While a fuse switch is on, its two fuse covers must stay bolted. One slide does this along the top. The same part, turned over, does it along the bottom.

For the top, measure left and up from the handle shaft's axis. A metal crank pin, its head 5.5 mm across, swings on a 14.5 mm radius from 45 degrees left of upright (off) to 45 right (on). It must shift the slide 3 mm each way. The case's walls are 16 mm either side of the axis.

The slide runs in a groove across both live poles. The groove lies at the depth of the pin's head. Its floor is at 43.5 mm, its width 3.4, and a rear lip from 44.9 to 46.2 narrows it to 2.4. The covers, centred 29.75 and 53.25 mm left, have legs that lie from 46.5 to 48 mm up where they pass the groove. Each leg has an entry slot 4.8 mm wide, open to the rear and centred 1.5 mm left of the cover's centre, that widens 3 mm to the right at its front end.

People will pull at a bolted cover; no force is set. 60,000 a year, flame-retardant.

The slide joins a metal crank to covers over live poles, so it has to insulate: flame-retardant glass-filled polyamide. It is one flat moulding 3 mm thick, which lets the same part lie either way up.

Two legs reach down to the crank pin. The pin's head sweeps 2 x 10.25 + 5.5 = 26.0 mm from side to side, and the legs stand 23.0 mm apart, so each swing pushes the slide 3.0 mm. That happens in the last 15 degrees. The legs widen toward the bar, where the bending moment is greatest, but each has a neck 1.8 mm wide, 18 to 20 mm up. There each newton from the pin, 9.75 mm lower, gives 9.75 / (3 x 1.8² / 6) = 6.0 MPa, against 2.3 MPa at the bar, so a leg would break at its neck first. The pin's force is not given, so the legs are to be tested too.

The bar's lower edge keeps the full 3 mm and runs under the groove's lip. Above that it is rebated to 2 mm to pass the opening, so it cannot lift out.

Two teeth, 4 mm wide and 2 high, stand 23.5 mm apart like the covers. Off, each lies in line with its entry slot and the cover comes away. On, each tooth overlaps the leg by 2.6 mm. Their strength against a hard pull is to be tested.

The model, in OpenSCAD:

```openscad
// Interlock slide.

$fn = 96;

WALL = 2;
PLAY = 0.2;
CORNER = WALL / 2;
PITCH = 23.5;
HALF_HEIGHT = 50;
POLE_TOP = 46.2;
CASE = 18;
SHAFT_X = 2 * PITCH + CASE;
TURN = 90;
CRANK_R = 14.5;
PIN_HEAD_R = 2.75;
THROW = CRANK_R * sin(TURN / 2);
SLIDE = 3;
SLIDE_Y = 43.7;
SLIDE_TRAVEL = 3;
SLIDE_TOOTH = 2;
TOOTH_WIDTH = 4;
REBATE = 1;
REBATE_Y = 44.8;

floor_x = WALL + PLAY - CASE;
pin = -THROW - PIN_HEAD_R;
end = -SHAFT_X;
eps = 0.01;

module span(x0, x1, y0, y1) {
    translate([x0, y0]) square([x1 - x0, y1 - y0]);
}

module leg() {
    polygon([
        [floor_x, 9.5], [pin, 9.5], [pin, 20], [pin + 4, POLE_TOP],
        [floor_x + CORNER, POLE_TOP], [floor_x + CORNER, 18], [floor_x, 16]
    ]);
}

// a crank pin shifts it, and its teeth bolt one leg of each fuse cover
module slide() {
    difference() {
        linear_extrude(SLIDE) {
            leg();
            translate([-SLIDE_TRAVEL, 0]) mirror([1, 0]) leg();
            span(end, -pin - SLIDE_TRAVEL, SLIDE_Y, POLE_TOP);
            for (n = [1, 2])
                translate([end + (n - 0.5) * PITCH - SLIDE_TRAVEL / 2, POLE_TOP])
                    square([TOOTH_WIDTH, 2 * SLIDE_TOOTH], center = true);
        }
        translate([0, 0, -eps])
            linear_extrude(REBATE + eps)
                span(end - eps, CASE, REBATE_Y, HALF_HEIGHT);
    }
}

slide();
```
